Four laser diodes must send their beams down through one lens. Design the holder that carries diodes and mirrors, is aligned on the bench and then goes into the laser's aluminium body.

Datum: the lens axis, 6 above the body's flat floor, at the lens's top face. x across, z up the axis.

- Lens aperture: 8.6.
- Diodes: 9 in diameter, 12 long, beam 1.5 round, 9 W of heat each.
- Mirrors: 45° glass prisms, 4 x 4 x 10, turned for alignment, then glued.
- Thermistor: bead 2 x 6.
- Through the floor: M2.5 screws at (15.5, 4), (15.5, 51) and (-5.5, 25); 2.5 mm dowels, standing 3 high, at (-7, 4.5) and (-7, 50.5).
- Room: x -16 to 26, z 1 to 54.5, 14.4 above the floor.

The body reaches about 49 °C in a room of 25 °C, and the diodes must stay under 60. 1,500 a year.

With 36 W to pass and only 11 K between body and diode limit, the holder is copper, which conducts about twice as well as aluminium. It is milled in one piece, so diodes and mirrors can't shift against each other.

A block 12 thick holds the diodes in a column, 11 apart, which leaves 2 mm of copper between bores. The seats are 8.97, a light press, and end at a shoulder with a 4.5 hole for the beam.

Beside the block lies a ledge 3.5 thick for the mirrors. Their seats step sideways by 2 from one to the next, so each beam passes the mirror below it by 0.25. Together the beams are 3 x 2 + 1.5 = 7.5 wide, inside the aperture. The seats are round, 5.8, so a right-angle prism with 4 mm sides can turn in them.

The whole underside, 31.5 x 52, lies on the body. The thermistor's hole is next to the top diode, the farthest from the lens.

The part in FreeCAD (millimetres):

```python
"""Diode holder. The brief's datum lies at (-5, 22, 16) here; x and z run as in the brief, y rises from the body's floor at y = 16."""

import FreeCAD as App
import Part
from FreeCAD import Vector

LEFT = Vector(-1, 0, 0)
FRONT = Vector(0, -1, 0)
REAR = Vector(0, 1, 0)
PITCH = {2.5: 0.45, 3: 0.5, 4: 0.7, 5: 0.8, 6: 1}
DOWEL_D = 2.5
DOWEL_PLAY = 0.03
ROOM_FLOOR = 16
BEAM_X, BEAM_Y = -5, 22
DIODE_D, DIODE_LEN, DIODE_EXIT, DIODE_ZS = 9, 12, 4.5, [27 + 11 * k for k in range(4)]
COPPER_X, COPPER_Z, COPPER_T, LEDGE_X, LEDGE_T = (3, 16.5), (17.5, 69.5), 12, -15, 3.5
COPPER_SCREWS = [(10.5, 20), (10.5, 67), (-10.5, 41)]
COPPER_DOWELS = [(-12, 20.5), (-12, 66.5)]
PROBE_AT, PROBE_D, PROBE_LEN = (5.5, 67), 2, 6  # the thermistor, beside the top diode
MIRROR = 4
MIRROR_SEAT = (5.8, 1.5)
BEAM_STEP = 2
MIRROR_TIPS = [(BEAM_X + (k - 1) * BEAM_STEP, z + BEAM_STEP / 2) for k, z in enumerate(DIODE_ZS)]


def block(xs, ys, zs):
    return Part.makeBox(xs[1] - xs[0], ys[1] - ys[0], zs[1] - zs[0], Vector(xs[0], ys[0], zs[0]))


def rod(point, way, d, length):
    return Part.makeCylinder(d / 2, length, point, way)


def cone(point, way, d0, d1, length):
    return Part.makeCone(d0 / 2, d1 / 2, length, point, way)


def bore(at, way, d, depth, point=False):
    """The solids to cut for one drilled hole."""
    tools = [rod(at, way, d, depth)]
    if point:
        tools.append(cone(at + way * depth, way, d, 0, 0.3 * d))
    return tools


def tapped(at, way, screw, thread, blind=False):
    pitch = PITCH[screw]
    drilled = bore(at, way, round(screw - pitch, 2), thread + 2 * pitch * blind, blind)
    return drilled + [rod(at, way, screw, thread)]


def reamed(at, way, d, depth, lead_in=0.3):
    sink = round(d + 2 * lead_in, 1)
    return bore(at, way, d, depth) + [cone(at, way, sink, d, (sink - d) / 2)]


def dowel_hole(at, way, depth):
    return reamed(at, way, DOWEL_D + DOWEL_PLAY, depth)


COPPER_HOLES = [*[reamed(Vector(COPPER_X[1], BEAM_Y, z), LEFT, DIODE_D - 0.03, DIODE_LEN) for z in DIODE_ZS],
                *[bore(Vector(COPPER_X[1], BEAM_Y, z), LEFT, DIODE_EXIT, COPPER_X[1] - COPPER_X[0]) for z in DIODE_ZS],
                *[bore(Vector(x - MIRROR / 2, ROOM_FLOOR + LEDGE_T, z - MIRROR / 2), FRONT, *MIRROR_SEAT) for x, z in MIRROR_TIPS],
                bore(Vector(PROBE_AT[0], ROOM_FLOOR + COPPER_T, PROBE_AT[1]), FRONT, PROBE_D + 0.1, PROBE_LEN, point=True),
                *[dowel_hole(Vector(x, ROOM_FLOOR, z), REAR, LEDGE_T) for x, z in COPPER_DOWELS],
                *[tapped(Vector(x, ROOM_FLOOR, z), REAR, 2.5, 5 if x > COPPER_X[0] else LEDGE_T, blind=x > COPPER_X[0]) for x, z in COPPER_SCREWS]]

holder = block((LEDGE_X, COPPER_X[1]), (ROOM_FLOOR, ROOM_FLOOR + COPPER_T), COPPER_Z)
holder = holder.makeFillet(0.5, [e for e in holder.Edges if abs(e.BoundBox.YLength - COPPER_T) < 0.01])
holder = holder.cut(block((LEDGE_X, COPPER_X[0]), (ROOM_FLOOR + LEDGE_T, ROOM_FLOOR + COPPER_T), COPPER_Z))
for hole in COPPER_HOLES:
    for tool in hole:
        holder = holder.cut(tool)

result = holder.removeSplitter()
Part.show(result)
```
